A service platform high on a crystal furnace rests on two welded trusses. This short member is needed in two roles, and one part should serve both.

- As a post: hangs from the underside of the platform beam, a tube 60 wide with corners rounded by 6. Sloping braces, 60 square, meet its sides with their middles 245 to 250 below the beam; their cut ends are up to 78 high
- As a spacer: lies across both trusses, whose members are 70 wide and 225 apart, middle to middle, and is welded to each
- Load: the whole platform's 5 kN may come on one piece, lengthwise
- Indoors, painted, all joints welded
- 150 a year

One length has to suit both roles. Across the trusses it should reach from outer face to outer face: 225 + 70 = 295 mm. As a post it must pass the braces' lower edges, 245 + 39 = 284 below the beam. So 295 serves, with 11 mm left for the weld.

I take square tube of 70 x 70 x 4 in mild steel S235. It is as wide as the trusses' members, so faces lie flush. Its corners are rounded by 6 mm, so the beads along flush faces fill the groove at a rounded edge, and those beside the 60 mm braces, which leave 5 mm on each side, run onto the round. The platform beam is only 60 mm wide, so two of a post's four walls miss it; the other two are welded across the flat of its underside, 60 - 2 x 6 = 48 mm.

Its section is about 1,030 mm², so 5 kN give 5 MPa. A post's two welds under the beam, each 48 mm long and 3 mm in the throat, have 288 mm² and take 17 MPa. Strength is no issue; 4 mm is a wall that welds easily without burning through. Both ends are sawn square, and there are no holes.

The model, in FreeCAD:

```python
"""Platform short tube."""

import FreeCAD as App
import Part
from FreeCAD import Vector

PLATFORM_XS = (1800, 2025)
TRUSS = 70
TRUSS_X0 = PLATFORM_XS[0] - TRUSS / 2
TRUSS_X1 = PLATFORM_XS[1] + TRUSS / 2


def rounded_box(u, v, radius, lo, hi):
    """A box centred on the Z axis, with its upright edges rounded."""
    box = Part.makeBox(u, v, hi - lo, Vector(-u / 2, -v / 2, lo))
    uprights = [e for e in box.Edges if abs(e.CenterOfMass.z - (lo + hi) / 2) < 0.001]
    return box.makeFillet(radius, uprights)


def box_tube(u, v, wall, lo, hi):
    """A hollow section with its drawn corners."""
    outer = rounded_box(u, v, 1.5 * wall, lo, hi)
    inner = rounded_box(u - 2 * wall, v - 2 * wall, wall / 2, lo, hi)
    return outer.cut(inner)


result = box_tube(TRUSS, TRUSS, 4, 0, TRUSS_X1 - TRUSS_X0)
Part.show(result)
```
